- The driven arm of a parallel-arm robot's shoulder. It swings from 15 degrees below level to 100 above. Nine a year.
- Datum: the shoulder axis and the link's middle plane.
- A 10 mm shaft runs on the axis, in a block whose cheeks are 22 apart. A separate half-round cap, 19 in radius, closes round the shaft from behind with M4 screws at 11.5 above and below the axis.
- At 200 out, a 6 mm cross shaft carries two ball joints, whose inner faces are 25 from the middle plane.
- At 96 out, a pad with four M4 threads, at ±12 along and ±7.5 across, is mounted on one side. It brings in the drive torque, 27 N m at most.
- A printed end stop sits on the upper edge, with M3 screws at 36 and 50 out.
- Keep the moving mass low.

Torque enters at 96 and leaves at 200 as 27 / 0.2 = 135 N, so the link bends most near the pad and hardly at all at the elbow. It is 34 high near the shoulder and tapers to 24 at the elbow.

I mill it from 6061, 19 thick. That fills the 22 gap but for 1.5 a side, and gives the offset pad a broad face against twisting. Six triangular windows take out weight. The thinnest strip along the link's edges, 4.7 at 134 out, carries about 135 × 66 / 22.8 = 390 N, or 4 MPa. Stiffness and screw room set the sizes, not strength. The part under the pad's middle stays solid.

The shoulder end is cut off flat through the axis, with half the shaft's bore and two M4 threads, so that the cap can clamp the shaft without play. The pad's screws come from the far side, in counterbores 4.5 deep that sink their heads.

The model, in CadQuery:

```python
"""Lower link."""

import cadquery as cq

PITCH = {2: 0.4, 2.5: 0.45, 3: 0.5, 4: 0.7, 5: 0.8, 6: 1.0, 8: 1.25, 10: 1.5, 12: 1.0, 16: 1.5}  # M12 and M16 are the fine threads of panel fittings
CLEAR = {2: 2.4, 2.5: 2.9, 3: 3.4, 4: 4.5, 5: 5.5, 6: 6.6}
LEAD_IN = 0.4
LINK_L = 200
LINK_T = 19
LINK_ROOT_R = 19
LINK_BOSS_L = 17
LINK_ROOT_H = 17
LINK_TIP_R = 12
LINK_CLAMP_Y = 11.5
LINK_WINDOWS = (((20, 5), (20, -11), (38, -11)), ((24, 11.5), (68, 10.5), (46, -9)), ((52, -11), (77, -10.5), (77, 11)),
                ((115, 9.5), (140, 9), (115, -11)), ((124, -9), (164, -8), (145, 8)), ((152, 8), (186, 7), (169, -6.5)))
PAD_SCREWS = (24, 15)
PAD_SCREW_SUNK = 4.5
SPRING_ARM = 96
SHAFT_D = 10
SADDLE_SCREWS = (36, 50)
CROSS_D = 6


def make_lower_link():
    upper = [(0, LINK_ROOT_R), (LINK_BOSS_L - 3, LINK_ROOT_R), (LINK_BOSS_L + 2, LINK_ROOT_H), (LINK_L, LINK_TIP_R)]
    link = (
        cq.Workplane("XY")
        .polyline([(x, -y) for x, y in upper[::-1]] + upper)
        .threePointArc((LINK_L + LINK_TIP_R, 0), (LINK_L, -LINK_TIP_R))
        .close()
        .extrude(LINK_T / 2, both=True)
        .edges("|Z")
        .filter(lambda e: 1 < e.Center().x < LINK_BOSS_L + 3)
        .fillet(8)
    )

    for points in LINK_WINDOWS:
        window = cq.Workplane("XY").polyline(points).close().extrude(LINK_T / 2, both=True)
        link = link.cut(window.edges("|Z").fillet(2.2))

    # The cross hole has a lead-in
    link = (
        link.faces(">Z").workplane(origin=(0, 0, 0))
        .hole(SHAFT_D)
        .moveTo(LINK_L, 0)
        .cskHole(CROSS_D, CROSS_D + 2 * LEAD_IN, 90)
    )
    link = (
        link.faces("<Z").workplane(origin=(SPRING_ARM, 0, 0))
        .rarray(*PAD_SCREWS, 2, 2)
        .cboreHole(CLEAR[4], 8, PAD_SCREW_SUNK)
    )

    # Blind threads, with the tap drill's hole running on under them
    link = (
        link.faces("<X").workplane(origin=(0, 0, 0))
        .pushPoints([(side * LINK_CLAMP_Y, 0) for side in (-1, 1)])
        .cboreHole(4 - PITCH[4], 4, 11, 11 + 2 * PITCH[4])
    )

    saddle_holes = (
        cq.Workplane("XZ", origin=(0, LINK_ROOT_H, 0))
        .pushPoints([(x, 0) for x in SADDLE_SCREWS])
        .circle(3 / 2)
        .extrude(9)
    )
    return link.cut(saddle_holes)


result = make_lower_link()
```
